Needed: 20,000 a year of the moving half of a bicycle rear shock. It holds the damper's oil and gas, and is bolted to the swing arm.

X runs from the bolt's centre along the shock; the bolt lies along Z.
- Bolt bush: 14 mm outside, 12.7 long.
- Air can: its seals slide on a 28 mm surface from X 17 to X 66. At assembly the can passes over the bolt end, through a 28.3 mm opening.
- Seal head: M30 x 1, from X 68.5 to 75; O-ring on 28 mm at X 78; stop at X 80.
- Inside: damper piston and floating piston, both for a 24 mm bore. The floating piston's gas face moves between X 25.3 and 19.2, with at least 4 cm³ of gas behind it at rest.
- Gas filling: a rubber pellet 4.3 x 3.8 under an M5 x 5 screw, reached from beside the bolt; a needle goes through both.
- Loads: 230 bar of oil, 10 kN along X.

Eye and tube are one 6061-T6 forging, so no joint between them has to carry the 10 kN. The whole eye end stays within 28 mm, because the can has to pass over it. Its ball shape is flattened to 13 mm for the bush, and those flats stay as forged.

Between the 24 mm bore and the 28 mm outside there are 2 mm of wall: 23 x 13 / 2 = 150 MPa at 230 bar. A thread cut into that wall would weaken it, so the M30 thread stands proud on top.

The bore ends at X 16 in a shallow cone, which leaves 5 mm to the bush hole and 4.4 cm³ behind the floating piston. The gas port starts beside the eye and leans 15 degrees, so it misses the bush hole and meets the tip of the cone. It steps from M5 to 4.2 mm for the pellet, then to 2 mm for the needle.

Bore and outside are polished to Ra 0.2 and hard anodised, as seals run on both.

The part in FreeCAD (millimetres):

```python
"""Damper body."""

from math import radians, sin, tan
import FreeCAD as App
import Part
from FreeCAD import Vector

EYE_W, EYE_BORE, EYE_CHAMFER = 13, 14, 0.5
BODY_D = 28
OIL_BORE = 24
BODY_THREAD = (30, 1)
M5 = (5, 0.8)
BODY_TIP, BODY_FLOOR, BODY_END, BODY_THREAD_AT = -11.7, 16, 80, (68.5, 75.2)
BODY_NOSE = [(BODY_TIP, 0), (BODY_TIP, 21.4, 11.5), (13.3, 25.8, 1.5), (14.8, BODY_D, 1)]
BODY_BARREL = [(BODY_THREAD_AT[0], BODY_D), (BODY_THREAD_AT[0] + 1, BODY_THREAD[0]), (BODY_THREAD_AT[1] - 1, BODY_THREAD[0]), (BODY_THREAD_AT[1], BODY_D),
               (BODY_END - 0.8, BODY_D), (BODY_END, 27.3)]  # the thread stands on the full wall
BODY_INSIDE = [(BODY_END, 25), (BODY_END - 1.5, OIL_BORE), (BODY_FLOOR, OIL_BORE, 0.8), (BODY_FLOOR, 13.3), (12, 0)]
FLAT_END, FLAT_R = 12.6, 2
GAS_PORT, GAS_PORT_ANGLE = (9, 12.5, 0), 105  # beside the eye, on the far side; the angle points outward
PORT_TAP, PORT_DEPTH, NEEDLE_HOLE = 7.2, 9, (2, 12)

ORIGIN = Vector(0, 0, 0)
X, Z = Vector(1, 0, 0), Vector(0, 0, 1)


def outline(corners):
    """A face through corners (x, y) or (x, y, radius)."""
    points = [Vector(c[0], c[1], 0) for c in corners]
    edges, starts, ends = [], [], []
    arcs = {}
    for i, corner in enumerate(corners):
        p = points[i]
        start = end = p
        if len(corner) == 3:
            radius = corner[2]
            back = (points[i - 1] - p).normalize()
            ahead = (points[(i + 1) % len(points)] - p).normalize()
            half = back.getAngle(ahead) / 2
            start = p + back * (radius / tan(half))
            end = p + ahead * (radius / tan(half))
            middle = p + (back + ahead).normalize() * (radius / sin(half) - radius)
            arcs[i] = Part.Arc(start, middle, end).toShape()
        starts.append(start)
        ends.append(end)
    for i in range(len(points)):
        if i in arcs:
            edges.append(arcs[i])
        edges.append(Part.LineSegment(ends[i], starts[(i + 1) % len(points)]).toShape())
    return Part.Face(Part.Wire(edges))


def turn(corners):
    """Revolves corners (x, diameter[, radius]) about X."""
    profile = outline([(x, d / 2, *r) for x, d, *r in corners])
    return profile.revolve(ORIGIN, X, 360)


def eye_hole():
    """The bore of the eye with a chamfer at both ends."""
    r, z = EYE_BORE / 2, EYE_W / 2
    corners = [(0, -z), (r + EYE_CHAMFER, -z), (r, -z + EYE_CHAMFER),
               (r, z - EYE_CHAMFER), (r + EYE_CHAMFER, z), (0, z), (0, -z)]
    profile = Part.Face(Part.makePolygon([Vector(x, 0, h) for x, h in corners]))
    return profile.revolve(ORIGIN, Z, 360)


def eye_flats():
    """What is taken off the ball end of the body on both sides of its eye."""
    side = outline([(-20, EYE_W / 2), (FLAT_END, EYE_W / 2, FLAT_R), (FLAT_END + 1.5, 20), (-20, 20)])
    side.Placement = App.Placement(Vector(0, -20, 0), App.Rotation(X, 90))
    flat = side.extrude(Vector(0, 40, 0))
    return flat.fuse(flat.mirror(ORIGIN, Z))


def gas_port():
    """The thread, its tap drill and the needle hole, from 1 mm outside the port."""
    thread, core, needle = M5[0], M5[0] - M5[1], NEEDLE_HOLE[0]
    tip = NEEDLE_HOLE[1] + needle / 2 / tan(radians(118 / 2))
    port = turn([(-1, 0), (-1, thread), (PORT_TAP, thread), (PORT_TAP, core), (PORT_DEPTH, core),
                 (PORT_DEPTH, needle), (NEEDLE_HOLE[1], needle), (tip, 0)])
    port.Placement = App.Placement(Vector(*GAS_PORT), App.Rotation(Z, GAS_PORT_ANGLE + 180))
    return port


body = turn(BODY_NOSE + BODY_BARREL + BODY_INSIDE)
body.Placement = App.Placement(ORIGIN, App.Rotation(X, 90))  # turns the seam to the side of a flat
result = body.cut(eye_flats()).cut(eye_hole()).cut(gas_port())
Part.show(result)
```
